This panel is the upper half of a waterjet cabin's right side, where glass leaves and a pressure pipe enters. Heights run up the leaning glass from its foot, depths forward from its rear face, widths outward from the side's outer plane.

- The lower half ends at height 1,639; the roof lies at 3,466.
- The front corner piece joins 1,050 forward, with M6 screws 21 mm inward at heights 1,700, 2,550 and 3,400.
- Roof: tapping screws 21 mm inward, at depths 200 and 950.
- A hood joins 265 mm outward at depth 38, with tapping screws at 2,800 and 3,380.
- A splice to the lower half: tapping screws 82 and 182 mm outward, at height 1,700 and depth 60.
- A 6.35 mm pressure pipe crosses 270 forward and travels up to height 3,000. Its inner end, 1 m inside the panel, also moves 250 mm fore and aft with the nozzle.
- Glass up to 19 mm thick passes behind; stay 22 mm clear of its rear face.
- Heavy spray. 15 a year.

One folded sheet covers the side and the return toward the glass. It takes the spray, so it is 1.9 mm stainless 304, laser-cut, folded and then powder-coated.

The side runs from depth 1,050 to 60. There it turns outward as a wing 265 mm wide. The wing's edge is folded 36 mm back toward the glass, which stiffens it and takes the hood's screws. It ends 24 mm from the rear-face plane, so 19 mm glass passes with 5 mm to spare. Flanges of 36 mm at the front and top take the corner and roof screws. The sheet starts at height 1,641, 2 mm above the lower half.

The pipe gets a slot 30 mm wide, open at the bottom and ending at 3,100, or 100 mm above its highest point. That leaves the pipe under 12 mm a side, too little for an inner end that moves 250 mm, so on bare edges the pipe would rub through the coating to the steel, and a worn pressure pipe can burst. U-shaped polyurethane edging, 2 mm thick, therefore covers both long edges; that leaves 26 mm. It is glued on after coating, once both halves are up, in one length a side that runs on down the lower half's slot, so that the pipe meets neither steel nor a step. The lower half's designer is asked to keep that slot 30 mm wide, with 10 mm free beside each edge. The edging is replaced before it wears through. Above the slot the sheet is whole and holds the wing to the side. Two pilot holes in the wing take the splice.

CAD program (CadQuery, mm):

```python
"""Right upper side."""

import cadquery as cq

T2 = 1.9
CLEAR = {3: 3.4, 4: 4.5, 5: 5.5, 6: 6.6, 8: 9, 10: 11, 12: 13.5, 16: 17.5}  # ISO 273 medium
TAPPING_PILOT = 3.8
TAPPING_CLEAR = 5.5
SEAM = 2
ROOF_V = 3466
CABIN_CORNER = -1050
CABIN_SEAM = 1640
WING_N = -60
WING_WIDTH = 265
FLANGE = 36
BAR_AT = 21
TIER = (CABIN_SEAM + SEAM / 2, ROOF_V - 6)
BAR_HOLES = (-850, 0, 850)  # from the middle of the tier
HOOD_HOLES = (2800, 3380)
WHIP_N, WHIP_SLOT, WHIP_V = -270, 30, (-60, 3100)  # the slot in the right side
SPLICE_HOLES = [(x, 60) for x in (-50, 50)]
ROOF_EDGE_SCREWS_N = (-950, -200)


def mid(span):
    return (span[0] + span[1]) / 2


def size(span):
    return span[1] - span[0]


def centred_at(*points):
    """Picks the edges whose middles are at the points."""
    return lambda e: any((e.Center() - cq.Vector(*p)).Length < 0.01 for p in points)


def holes(plane, origin, points, d):
    """Holes through the sheet, from the face that looks along the plane's normal."""
    return cq.Workplane(plane, origin=origin).pushPoints(points).circle(d / 2).extrude(-T2)


HOOD_SCREW_N = WING_N + 22
ROOF_SPAN = (CABIN_CORNER + 8, WING_N - 8)

# The side with its wing along the glass, and a flange for the front corner piece.
v = mid(TIER)
wall = (
    cq.Workplane("XY", origin=(0, 0, TIER[0]))
    .polyline([
        (WING_WIDTH, WING_N + FLANGE),
        (WING_WIDTH, WING_N),
        (0, WING_N),
        (0, CABIN_CORNER),
        (-FLANGE, CABIN_CORNER),
        (-FLANGE, CABIN_CORNER + T2),
        (-T2, CABIN_CORNER + T2),
        (-T2, WING_N + T2),
        (WING_WIDTH - T2, WING_N + T2),
        (WING_WIDTH - T2, WING_N + FLANGE),
    ])
    .close()
    .extrude(size(TIER))
    .edges("|Z")
    .filter(centred_at((WING_WIDTH, WING_N, v), (-T2, WING_N + T2, v), (0, CABIN_CORNER, v)))
    .fillet(2 * T2)
    .edges("|Z")
    .filter(centred_at((WING_WIDTH - T2, WING_N + T2, v), (0, WING_N, v), (-T2, CABIN_CORNER + T2, v)))
    .fillet(T2)
)

# The flange under the roof
n = mid(ROOF_SPAN)
roof_flange = (
    cq.Workplane("XZ", origin=(0, ROOF_SPAN[0], 0))
    .polyline([
        (-FLANGE, ROOF_V),
        (0, ROOF_V),
        (0, ROOF_V - FLANGE),
        (-T2, ROOF_V - FLANGE),
        (-T2, ROOF_V - T2),
        (-FLANGE, ROOF_V - T2),
    ])
    .close()
    .extrude(-size(ROOF_SPAN))
    .edges("|Y")
    .filter(centred_at((0, n, ROOF_V)))
    .fillet(2 * T2)
    .edges("|Y")
    .filter(centred_at((-T2, n, ROOF_V - T2)))
    .fillet(T2)
)

# The pressure pipe follows the nozzle up and down in it; plastic edging, 2 thick, is glued over its long edges.
whip_slot = (
    cq.Workplane("YZ")
    .center(WHIP_N, mid(WHIP_V))
    .rect(WHIP_SLOT, size(WHIP_V))
    .extrude(2 * T2, both=True)
    .edges("|X")
    .fillet(12)
)

bar_holes = holes("XZ", (-BAR_AT, CABIN_CORNER, mid(TIER)), [(0, v) for v in BAR_HOLES], CLEAR[6])
roof_holes = holes("XY", (-BAR_AT, 0, ROOF_V), [(0, n) for n in ROOF_EDGE_SCREWS_N], TAPPING_PILOT)
hood_holes = holes("YZ", (WING_WIDTH, HOOD_SCREW_N, 0), [(0, v) for v in HOOD_HOLES], TAPPING_CLEAR)
splice_holes = holes("XZ", (WING_WIDTH / 2, WING_N, CABIN_SEAM), SPLICE_HOLES, TAPPING_PILOT)

result = (
    wall.union(roof_flange)
    .cut(bar_holes)
    .cut(roof_holes)
    .cut(hood_holes)
    .cut(whip_slot)
    .cut(splice_holes)
)
```
